A sawhorse's folding spreader has two links joined at a knee, and this is the front one. From the knee axis, the datum, it runs 148.5 mm to a pivot on the leg; the knee pivot is 6 mm in diameter and the leg pivot 8 mm, with 3.1 mm of axial room there. With the links straight, a tab on the other link crosses this one's plane 21.5 to 24 mm from the knee, its lower edge 2 mm above the line of pivots; the arm carrying it bends in from the knee side. The tab must stop the knee between 0.5 and 3° past straight. The link pulls 390 N in use, and a hand presses the knee down with 100 N. Outdoors, 120,000 a year.

A flat strip does the job: S235, 18 x 2.5 mm, with round ends. It fits the 3.1 mm of room with space for paint.

The tab lands in a notch in the upper edge. The notch is 7.9 mm deep, so its floor lies 1.1 mm above the pivot line and 0.9 mm below the tab. That gap closes at 0.9/24, or 2.1° past straight. The notch runs from 17 to 25 mm from the knee, with the extra room on the knee side for the tab's bend.

The notch leaves a web of 10.1 x 2.5 mm. A 100 N press on the knee bends it with 50 × 126 = 6300 Nmm, or 148 MPa, so about 160 N is the limit. The 390 N pull gives only about 52 MPa. Corners of 1.25 mm radius ease the stress.

Holes are 6.3 and 8.3 mm, to turn freely after coating. The link is pierced and blanked in one die, tumbled and powder coated.

The model, in CadQuery:

```python
"""Notch link."""

from math import asin, atan2, degrees, hypot, radians, sin
import cadquery as cq

FOOTPRINT = 582
TUBE = 25
AXLE_HOLE = 8.3
PIVOT_HOLE = 6.3
PIVOT_Y = 36
PIVOT_Z = 696
REACH = FOOTPRINT / 2 - PIVOT_Y
SPLAY = degrees(atan2(REACH, PIVOT_Z) - asin(TUBE / 2 / hypot(REACH, PIVOT_Z)))
SIN = sin(radians(SPLAY))
LINK_AT = 343
STRIP, STRIP_T = 18, 2.5
LINK_Y = PIVOT_Y + LINK_AT * SIN
TAB_AT = 24
TAB_H = 7
LINK_NOTCH, NOTCH_DEPTH = (TAB_AT - 7, TAB_AT + 1), TAB_H + 0.9

notch = (
    cq.Workplane("XY")
    .center(-sum(LINK_NOTCH) / 2, STRIP / 2)
    .rect(LINK_NOTCH[1] - LINK_NOTCH[0], 2 * NOTCH_DEPTH)
    .extrude(STRIP_T)
    .edges("|Z")
    .fillet(STRIP_T / 2)
)

link = (
    cq.Workplane("XY")
    .center(-LINK_Y / 2, 0)
    .slot2D(LINK_Y + STRIP, STRIP)
    .extrude(STRIP_T)
    .cut(notch)
    .faces(">Z")
    .workplane(origin=(0, 0, 0))
    .hole(PIVOT_HOLE)
    .pushPoints([(-LINK_Y, 0)])
    .hole(AXLE_HOLE)
)

result = link
```
